Two insulating formers per motor, 40,000 a year, each carry a winding on one leg of a laminated core. Take the leg's centreline and the yoke's face as datums. The leg is 9.5 x 28 mm, but a stack may come out one 0.5 mm sheet too high. It is free for 22.7 mm from the yoke, with 34 mm of room along its outer side. The second winding limits the former to 12.1 mm from the centreline across the sheets, and the housing to 24 mm along the stack. Beside the yoke the housing's round outlet boss, 11.2 mm in radius, also takes an inner corner of this room: its axis runs parallel to the leg, 12.1 mm from the centreline across the sheets and 31.5 mm along the stack. The former holds 2,200 turns of wire, 0.2 mm over its enamel, plus tape, with 115 V across the winding and up to 230 V between it and the earthed core. Two bought pins, 1 mm across and 8 mm long with knurled shanks, must point away from the yoke on the side away from the other winding. Wires are soldered to them, and everything is then potted in epoxy.

Soldering heat next to the plastic and mains voltage on it lead me to flame-retardant, glass-filled nylon, injection moulded. The bore is 9.7 x 28.6 mm, which accepts the extra sheet. It opens slightly towards both ends, because a core enters from each.

The former is 22 mm long with flanges 1.1 mm thick at the parting, leaving 19.8 mm between them. At 97 turns a layer, the winding takes 23 layers, or 4.6 mm. The flanges rise 5.8 mm above the tube, so they stand over wire and tape. At 23.5 mm wide they just clear the other winding, and their 7 mm corner radius clears the outlet boss by 0.5 mm.

The mould splits through the middle, and the flanges are drafted both ways from there. Each pin presses into a boss 3.5 mm long with a 1 mm wall. Beside the bosses, two 1.2 mm slots run from the tube to the flange's edge, so both start and finish of the winding can leave.

CAD program (CadQuery, mm):

```python
"""Bobbin. The leg's centreline is the z axis; z = 0 is the outside of the pins' flange, and the yoke's face is at z = 22. The other winding is toward -x."""

from math import radians, tan
import cadquery as cq

DRAFT = 0.6
LEAN = tan(radians(DRAFT))
CORE_L = 28
LEG_X = 12.1
LEG_W = 9.5
BOBBIN_L = 22
BOBBIN_T = 1.1
BOBBIN_BORE = (LEG_W + 0.2, CORE_L + 0.6)
FLANGE_BUILD = 7
PIN_D = 1
PIN_X = 8.75
PIN_YS = (-6, 6)
PIN_BOSS = 3.5


def frustum(r0, z0, r1, z1):
    return (
        cq.Workplane("XZ")
        .polyline([(0, z0), (r0, z0), (r1, z1), (0, z1)])
        .close()
        .revolve(360, (0, 0, 0), (0, 1, 0))
    )


def stack_of(rows, plane="XY"):
    """A ruled loft through rectangles (z, x0, x1, y0, y1)."""
    wires = [
        cq.Workplane(plane)
        .workplane(offset=z)
        .center((x0 + x1) / 2, (y0 + y1) / 2)
        .rect(x1 - x0, y1 - y0)
        .val()
        for z, x0, x1, y0, y1 in rows
    ]
    return cq.Workplane(obj=cq.Solid.makeLoft(wires, True))


def split_draft(half_y, z0, way):
    """A block of the bobbin's length less z0 at each end, drafted both ways from the split at x = 0."""
    rows = []
    for x in (-LEG_X, 0, LEG_X):
        k = way * abs(x) * LEAN
        rows.append((x, -half_y + k, half_y - k, z0 + k, BOBBIN_L - z0 - k))
    return stack_of(rows, "YZ")


def rounded_block(grow):
    """The core's leg, grown all round; z runs along the leg."""
    return (
        cq.Workplane("XY")
        .box(LEG_W + 2 * grow, BOBBIN_BORE[1] + 2 * grow, BOBBIN_L, centered=(True, True, False))
        .edges("|Z")
        .fillet(grow)
    )


def coil_block(grow):
    """The grown leg, drafted from the split."""
    return rounded_block(grow).intersect(split_draft(BOBBIN_BORE[1] / 2 + grow - 0.02, 0, 1))


def winding_room(build):
    """What lies between the flanges, out to build."""
    return (
        rounded_block(build)
        .intersect(split_draft(CORE_L, BOBBIN_T, -1))
        .cut(coil_block(BOBBIN_T + 0.1))
    )


def make_bobbin():
    x, y = BOBBIN_BORE[0] / 2, BOBBIN_BORE[1] / 2
    bore = stack_of(
        [(z, -x - k, x + k, -y - k, y + k) for z, k in ((0, 0.12), (BOBBIN_L / 2, 0), (BOBBIN_L, 0.12))]
    )
    bobbin = coil_block(FLANGE_BUILD).cut(winding_room(FLANGE_BUILD + 1)).cut(bore)

    boss = frustum(1.5, -PIN_BOSS, 1.6, BOBBIN_T / 2)
    for pin_y in PIN_YS:
        bobbin = bobbin.union(boss.translate((PIN_X, pin_y, 0)))
    pin_holes = (
        cq.Workplane("XY", origin=(0, 0, -PIN_BOSS))
        .pushPoints([(PIN_X, pin_y) for pin_y in PIN_YS])
        .circle(PIN_D / 2)
        .extrude(PIN_BOSS)
    )

    # slots lead the wire's ends out to the pins
    slots = (
        cq.Workplane("XY")
        .pushPoints([(x + BOBBIN_T + 0.1, pin_y / 2) for pin_y in PIN_YS])
        .box(FLANGE_BUILD, 1.2, 3 * BOBBIN_T, centered=(False, True, True))
    )
    return bobbin.cut(pin_holes).cut(slots)


result = make_bobbin()
```
